Where the lead leaves a hand-held heating tool, it must not kink over the edge of the housing, however the tool is turned. The housing comes in two halves that close round a 20.5 mm hole in a 2.5 mm end wall, 30 mm square outside and 25 mm inside, and a clamp that takes all pull on the lead leaves 11 mm free behind the wall; the lead is two cables, 10.6 and 5.4 mm across, one above the other in a braid that measures 16.6 x 11.2 mm, and they part inside the housing. The tool works in dry workshops at 0 to 35 °C, and 3,000 boots are needed a year.

Rubber can share the bend with the lead, so I mould the boot in EPDM, which stays supple at 0 °C and ages slowly in air.

It holds itself in the housing. A groove 2.7 mm wide takes the 2.5 mm wall, with a 24 mm flange inside and a 27 mm collar outside. The halves close round it, and no screw or glue is needed.

Outside, the boot is 44 mm long and thins from 27 to 19 mm. It is stiff at the wall and soft at the tip, which spreads the bend over its length. In the last 10 mm the bore is an oval of 16.6 x 11.2 mm that follows the braid; the rubber is about 1.3 mm thick there at its thinnest, short of the rounded lip. Ahead of this the bore is round and widens to 17.4 mm, so that the cables can part. That widening also lets the mould's mandrel draw out of the thick end.

CAD program (OpenSCAD, mm):

```openscad
// Cable boot.

$fn = 96;

eps = 0.01;
TANK_CORE_D = 3.8;  // two silicone cores, a copper braid and a PUR sheath
TANK_SCREEN_T = 0.3;
TANK_SHEATH_T = 1.2;
TANK_D = 2 * (TANK_CORE_D + TANK_SCREEN_T + TANK_SHEATH_T);
SIGNAL_D = 5.4;
BRAID_T = 0.3;
WALL = 2.5;
DRAFT = 1;
PLAY = 0.1;
BOOT_L = 44;
BOOT_D = 27;
BOOT_COLLAR_L = 20;
BOOT_STEP = 0.8;
BOOT_TIP_D = 19;
BOOT_NECK = 20.5;
BOOT_BORE = 17.4;
BOOT_GRIP_L = 10;
BOOT_FLANGE = [24, 2.5];
BOOT_FILLET = 1;
TAPER = tan(DRAFT);

inner = -WALL - 2 * PLAY;
flange = BOOT_FLANGE[0];
thick = BOOT_FLANGE[1];


// Round where the two cables part, oval where the tip grips them in their braid.
module boot_bore() {
    braid = TANK_D + 2 * BRAID_T;
    cone_l = BOOT_L - BOOT_GRIP_L;

    linear_extrude(2 * BOOT_L)
        hull()
            for (x = [-SIGNAL_D / 2, SIGNAL_D / 2])
                translate([x, 0]) circle(d = braid);

    rotate_extrude()
        polygon([
            [0, -BOOT_L],
            [BOOT_BORE / 2, -BOOT_L],
            [BOOT_BORE / 2, 0],
            [BOOT_BORE / 2 - cone_l * TAPER / 2, cone_l],
            [0, cone_l]
        ]);
}


// Rounds the inner corners, then the outer ones.
module rounded(r) {
    offset(r = r) offset(delta = -r)
        offset(r = -r) offset(delta = r)
            children();
}


module sleeve_section() {
    core = 2;  // the inner edge lies within the bore
    rounded(BOOT_FILLET)
        polygon([
            [core, 0],
            [BOOT_D / 2, 0],
            [BOOT_D / 2 - 1, BOOT_COLLAR_L],
            [BOOT_D / 2 - 1 - BOOT_STEP, BOOT_COLLAR_L + BOOT_STEP],
            [BOOT_TIP_D / 2, BOOT_L],
            [core, BOOT_L]
        ]);
}


module boot() {
    difference() {
        rotate_extrude() {
            translate([0, inner - thick]) square([flange / 2, thick]);
            translate([0, inner - eps]) square([BOOT_NECK / 2, eps - inner + BOOT_FILLET]);
            sleeve_section();
        }
        boot_bore();
    }
}

boot();
```
